A linear actuator raises two disc arms at once; this part links the three.

- Datum: the middle of the actuator's eye, measured sideways.
- Eye: 20 mm wide, 6.1 mm bore, centred on 0. It must stay in the middle.
- Arms: 4 mm plates with slots 6.3 mm wide. When the line's width is set, their inner faces move between 29 and 64 mm on each side. They must slide freely and not come off.
- A wheel cover stands 102 mm from the middle on one side.
- Load: 100 N from the stalled actuator, normally shared by the arms.
- Taken apart for cleaning with simple tools.
- Wet paint; 2,000 a year.

The arms have to slide, so the link is a plain bright bar of 6 mm, which suits both the eye and the slots. It is 17-4 PH stainless, which resists the paint. It turns more slowly than 303, but the inner grooves need its strength. The bar is bought already aged to H1150, so the turned rod needs no heat treatment.

Four grooves, 0.8 mm wide with a 5 mm root, take standard clips. Two lie 0.2 mm outside the eye's faces and keep it central. Two lie 0.9 mm outside the arms at their widest. That makes the rod 144 mm long, 30 mm short of the wheel cover.

The inner grooves are the most stressed place, and settle the steel. At stall, 50 N × 56 mm / 12.3 mm³ = 228 MPa. Ordinary lifting takes about a quarter of that. If only one arm sticks, it takes the full 100 N, and the stress doubles to 455 MPa. Bright-drawn 303 of this size yields near 400 MPa; it would be about 14% over yield, and the rod would bend. 17-4 PH at H1150 yields at 725 MPa or more, 1.6 times the stress.

The end grooves and the 0.5 mm chamfers are turned close to the collet. The bar is then drawn out for the two middle grooves.

CAD program (CadQuery, mm):

```python
"""Cross rod, of 17-4 PH stainless aged to H1150. z runs along it from one end; the middle of the actuator's eye is at z = 72."""

import cadquery as cq

LINE_W = 120
DISC_T = 3
ARM_T = 4
END_PLAY = 0.1
ARM_X = LINE_W / 2 + DISC_T + END_PLAY + 1
CROSS_ROD_D, CROSS_ROD_L, CLIP_GROOVE, CLIP_T = 6, 144, 5, 0.7
EYE_W = 20
ROD_GROOVES = [CROSS_ROD_L / 2 + side * x - (side < 0) * (CLIP_T + 0.1) for x in (EYE_W / 2 + 0.2, ARM_X + ARM_T + 0.9) for side in (-1, 1)]  # beside the eye, and outside the arms


def groove(root, z, width):
    """The ring that a clip's groove takes out of the rod."""
    return cq.Workplane("XY", origin=(0, 0, z)).circle(CROSS_ROD_D).circle(root).extrude(width)


body = (
    cq.Workplane("XY")
    .circle(CROSS_ROD_D / 2)
    .extrude(CROSS_ROD_L)
    .faces("<Z or >Z")
    .edges()
    .chamfer(0.5)
)

for z in ROD_GROOVES:
    body = body.cut(groove(CLIP_GROOVE / 2, z, CLIP_T + 0.1))

result = body
```
